Two bridges stand back to back on a machine's deck. Each leans a little when somebody pushes on it, and this part makes them hold each other at one side.

- It joins two uprights, each 90 mm wide with a gap of 94 mm between them, on their flush inner faces.
- Each upright has four M5 threads in a 6 mm wall, 68 mm apart across and 72 mm in height, centred on its width.
- The bridges' beams begin 50 mm above the middle of these threads and are 100 mm high.
- Worst load: a person pushes one bridge toward the other with 200 N, half of it at each side. The uprights are held 369 mm below the middle of the threads.
- It stays in view, indoors. 120 a year.

A flat plate is stiff in its own plane, which is the direction in which these uprights try to move. It spans both of them, 274 mm, and fills the 100 mm below the beams' undersides.

Each side takes 100 N, or 50 N an upright. If the plate holds the tops upright, each applies 50 x 369 / 2 = 9.2 N m to it. The push lands on a beam, at worst on its top edge 150 mm above the plate's middle, and adds 100 x 150 = 15 N m at the pushed upright, which makes 24.2 N m there. In a plate 100 mm high and 3 mm thick that is 24,200 / (3 x 100² / 6) = 4.8 MPa. The four screws of that upright lie 49.5 mm from their centre and take about 122 N each from the moment. Strength would allow less than 3 mm.

Eight 5.5 mm holes take M5 button screws. The plate is laser cut from stainless 304 with 2 mm corners and passivated, so it can stay in view without paint.

CAD program (FreeCAD, mm):

```python
"""Tie plate."""

import FreeCAD as App
import Part
from FreeCAD import Vector

DOWN = Vector(0, 0, -1)
BOTH = (-1, 1)
CLEARANCE = {3: 3.4, 4: 4.5, 5: 5.5, 6: 6.6, 8: 9}
BRIDGE_Y, BRIDGE_GAP = 793, 94
UPRIGHT_W = 90
UPRIGHTS_Y = [BRIDGE_Y + s * (BRIDGE_GAP + UPRIGHT_W) / 2 for s in BOTH]
TIE_H, TIE_T, TIE_SCREWS = 100, 3, (68, 72)


def clearance(m, depth, way, points):
    return [Part.makeCylinder(CLEARANCE[m] / 2, depth, p, way) for p in points]


def grid(along, across, z, x=0, y=0):
    """The corners of a rectangle."""
    return [Vector(x + i * along / 2, y + j * across / 2, z) for i in BOTH for j in BOTH]


TIE_PLATE_HOLES = clearance(5, TIE_T, DOWN, [p for y in UPRIGHTS_Y for p in grid(*TIE_SCREWS, TIE_T, y - BRIDGE_Y)])

length = 2 * UPRIGHT_W + BRIDGE_GAP
plate = Part.makeBox(length, TIE_H, TIE_T, Vector(-length / 2, -TIE_H / 2, 0))
plate = plate.makeFillet(2, [e for e in plate.Edges if e.BoundBox.ZLength > TIE_T / 2])
plate = plate.cut(TIE_PLATE_HOLES)

result = plate
Part.show(result)
```
